Mains and a 396 V bus run on a circuit board close above the earthed steel floor of a power module. This part keeps them apart, and keeps low-voltage fan leads away from the mains side.

Datum: x from the centre line, y from the case front, z from the underside, in mm.
- Floor's top at z 1. Walls' inner faces at x ±51.25, but ±50.25 above z 27.5.
- Board 96 wide, y 41–283, underside z 4; leads reach down to z 2.8.
- Standoffs 4.2 across at (−15,258) (−15.5,213) (−17,162) (−43.5,45.5) (−44,106.8) (43.5,45.5) (43.5,153) (43.5,211.5) (±41.2,276).
- Heat pads 38 x 28 must touch the floor at (10,213) and (22,255), under low-voltage parts.
- Ten 1 mm wires run along the right wall, z 13–23, then cross to sockets at x 44, y 222–244.
- Air up to 70 °C; flame-retardant.
- 30,000 a year.

Only 1.8 mm of air lies between the lead tips and the floor, so a solid barrier is needed, and a thin one. I choose 0.3 mm V0 polycarbonate film: cut on a steel-rule die, folded warm and stuck to the floor. It leaves 1.5 mm under the leads.

The film runs from y 40 to 286, past both ends of the board. Its left side stands at x −50 and stops at z 27, just under the wall's step.

On the right it rises at x 48.4, 0.25 mm off the board's edge, to z 24, and then turns out to the wall. That closes a duct 2.7 mm wide, enough for the wires stacked one above another. Behind y 203 the side is cut down to a sill at z 7, so the wires can cross to their sockets.

Holes of 6 mm clear the standoffs by 0.9 mm all round. Two windows with 2 mm corners let the heat pads through to the floor.

The model, in CadQuery:

```python
"""Lower liner."""

import cadquery as cq

WIDTH = 104.5
LENGTH = 288
T = 1  # sheet
SIDE = WIDTH / 2
INSIDE = SIDE - T
CORNER_R = 2
PLUG_Y = 276
PLUG_GUIDE_X = 41.2
EARTH_SCREWS = [(-15, 258), (-15.5, 213), (-17, 162)]
BOARD_SCREWS = EARTH_SCREWS + [(-43.5, 45.5), (-44, 106.8)] + [(43.5, y) for y in (45.5, 153, 211.5)]
PLUG_SCREWS = [(-PLUG_GUIDE_X, PLUG_Y), (PLUG_GUIDE_X, PLUG_Y)]
FILM_T, FILM_R, LINER_HALF, LINER_H, LINER_Y, LINER_HOLE = 0.3, 0.5, 50, 27, (40, 286), 6
DUCT_X, DUCT_H, DUCT_END, DUCT_SILL = 48.4, 24, 203, 7
GAP_PAD, GAP_PADS = (38, 28, 3.2), [(10, 213), (22, 255)]

H = FILM_T / 2
INNER_BENDS = [(-LINER_HALF + H, T + FILM_T), (DUCT_X - H, T + FILM_T), (DUCT_X + H, DUCT_H - H)]
OUTER_BENDS = [(-LINER_HALF - H, T), (DUCT_X + H, T), (DUCT_X - H, DUCT_H + H)]

liner = (
    cq.Workplane("XZ", origin=(0, LINER_Y[0], 0))
    .polyline([
        (-LINER_HALF - H, LINER_H),
        OUTER_BENDS[0],
        OUTER_BENDS[1],
        INNER_BENDS[2],
        (INSIDE, DUCT_H - H),
        (INSIDE, DUCT_H + H),
        OUTER_BENDS[2],
        INNER_BENDS[1],
        INNER_BENDS[0],
        (-LINER_HALF + H, LINER_H),
    ])
    .close()
    .extrude(LINER_Y[0] - LINER_Y[1])
)
for bends, radius in ((INNER_BENDS, FILM_R), (OUTER_BENDS, FILM_R + FILM_T)):
    for x, z in bends:
        liner = liner.edges(cq.selectors.NearestToPointSelector((x, sum(LINER_Y) / 2, z))).fillet(radius)

liner = liner.cut(
    cq.Workplane("XY", origin=(0, DUCT_END, DUCT_SILL)).box(SIDE, LENGTH, DUCT_H, centered=False)
)

holes = (
    cq.Workplane("XY")
    .pushPoints(BOARD_SCREWS + PLUG_SCREWS)
    .circle(LINER_HOLE / 2)
    .extrude(2 * T)
)
windows = (
    cq.Workplane("XY")
    .pushPoints(GAP_PADS)
    .rect(*GAP_PAD[:2])
    .extrude(2 * T)
    .edges("|Z")
    .fillet(CORNER_R)
)

result = liner.cut(holes).cut(windows)
```
